A portal over a warehouse conveyor has a sheet-metal box across its top, which holds a text display and its cables. Please design the cover for the box's open back.

The box is 1420 mm long between two posts and 470 mm high. Along its top and bottom edges run lips 25 mm wide, which the cover lies on. Measured from the middle of the opening, the lips have M6 threads at 0 and 650 mm to each side, 219 mm above and below. Nothing stands behind the cover.

It carries only its own weight and keeps out dust and fingers. A fitter takes it off from a ladder to reach the display. One per portal, 40 a year.

Nothing loads this cover, and the box's lips already stiffen its long edges. A flat sheet of 2 mm will do, laser cut without a bend. In S235 it would weigh 1.41 x 0.47 x 15.7 = 10.4 kg. That is too much on a ladder, where the fitter has one hand for the sheet while the other turns out the last screw. It is therefore cut from 2 mm aluminium, which weighs 1.41 x 0.47 x 5.4 = 3.6 kg.

It is 1410 mm long, 5 mm short of the post at each end, so that it goes in and out without scraping paint. Its height is the box's full 470 mm, which covers both lips.

The posts have no lip, so the gap at each end would be an open slot of 5 x 420 mm, which stops fingers but lets dust in. Before the cover is fitted, each post therefore gets a strip of soft closed-cell foam, 15 x 15 x 420 mm, stuck on inside the box between the lips and standing 2 mm proud of them. The cover overlaps it by 10 mm and presses on it.

Six holes of 6.6 mm match the M6 threads and leave a little play for the bent box behind. The corners are rounded by 5 mm for the hands that lift it off. The sheet is powder coated like the box around it.

The model, in build123d:

```python
"""Header cover."""

from build123d import *

Z = Vector(0, 0, 1)
SIDES = (-1, 1)
HEAVY = (100, 100, 5)
BIG = HEAVY[0]
CLEAR = {6: 6.6, 8: 9, 10: 11, 12: 13.5, 14: 15.5, 16: 17.5, 20: 21}
SKIRT_T = 2
PORTAL_HALF = 760
HEADER_H = 470
HEADER_LIP = 25


def oblong(w, h):
    return [(-w / 2, -h / 2), (w / 2, -h / 2), (w / 2, h / 2), (-w / 2, h / 2)]


def both(*values):
    return [side * v for v in values for side in SIDES]


HEADER_L = 2 * PORTAL_HALF - BIG
COVER_SCREWS = [(x, z) for x in (0, *both(HEADER_L / 2 - 60)) for z in both(HEADER_H / 2 - HEADER_LIP + 9)]
corners = oblong(HEADER_L - 10, HEADER_H)  # a foam strip on each post closes the gap at its end
t = SKIRT_T  # aluminium, so that one hand can hold it
holes = [(x, z, CLEAR[6]) for x, z in COVER_SCREWS]
r = 5

with BuildPart() as piece:
    with BuildSketch() as outline:
        Polygon(*corners, align=None)
        if r:
            fillet(outline.vertices(), r)
        for x, y, d in holes:
            with Locations((x, y)):
                Circle(d / 2, mode=Mode.SUBTRACT)
    extrude(amount=t, dir=Z)

result = piece.part
```
